At each end of a hand-operated gas valve, a tubular end piece presses a flat metal gasket against the customer's line fitting; two per valve make 10,000 a year. Measured back from its sealing crest, which must bite on an 8 mm circle, a captive nut with a 9.5 mm hole and a 12.9 mm counterbore pulls on a shoulder at 5 mm and must slide back freely to the valve body at 22.15 mm, where a 9 mm socket begins that ends at 24.15 mm, with a 4.5 mm gas passage behind it. The joint with the body is permanent, and nothing may leak from it: the gas is damp and may be poisonous, and runs from vacuum to 69 bar at up to 80 °C, with a 90 bar proof test.

A permanent, leak-tight joint with the body means a weld, so the gland is turned from 316L bar, which resists damp gas and keeps that resistance beside the weld.

The back is a plain 8.9 mm cylinder. It enters the 9 mm socket with 0.1 mm of play, and the nut's 9.5 mm hole slides along it with 0.3 mm to spare all round. The head is 12.2 mm across, so the nut cannot come off over it and has to go on before welding. The nut pulls on π/4 × (12.2² − 9.5²) = 46 mm² of its back face.

On the front stands a half-round bead of 0.7 mm radius. It puts the nut's pull on a narrow ring of the gasket, where a flat face would spread it.

The 4.6 mm bore is slightly wider than the body's passage, so it does not throttle the flow. The wall left is 2.15 mm, and at proof pressure its mean hoop stress is only 9 MPa × 4.6 / (2 × 2.15) = 9.6 MPa.

The model, in build123d:

```python
"""Gland, standing on its welded end: z = 0 is the floor of the body's socket, and the sealing crest is at the top, z = 24.15."""

from build123d import *

BREAK = 0.3  # broken edges
BLOCK = 25
WELD_L = 0.6
SOCKET_D, SOCKET_DEPTH = 9, 2
WELD_X = BLOCK / 2 + WELD_L
SOCKET_X = WELD_X - SOCKET_DEPTH
FACE_TO_FACE = 70.5
GLAND_D, GLAND_BORE = SOCKET_D - 0.1, 4.6
HEAD_D, HEAD_L, BEAD_D, BEAD_R = 12.2, 5, 8, 0.7
GLAND_L = FACE_TO_FACE / 2 - SOCKET_X


def half(*steps):
    """Half section of a round piece, from (diameter, height) corners."""
    return Polygon(*[(d / 2, z) for d, z in steps], align=None)


def corners_at(sketch, *steps):
    """The vertices of a half section at these (diameter, height) corners."""
    return [sketch.vertices().sort_by_distance((d / 2, z, 0))[0] for d, z in steps]


face, back = GLAND_L - BEAD_R, GLAND_L - HEAD_L
with BuildPart() as gland:
    with BuildSketch(Plane.XZ) as section:
        half((GLAND_BORE, 0), (GLAND_D, 0), (GLAND_D, back), (HEAD_D, back), (HEAD_D, face), (GLAND_BORE, face))
        chamfer(corners_at(section, (HEAD_D, face), (GLAND_D, 0)), BREAK)
        with Locations((BEAD_D / 2, face)):  # sealing bead
            Circle(BEAD_R)
    revolve(axis=Axis.Z)

result = gland.part
```
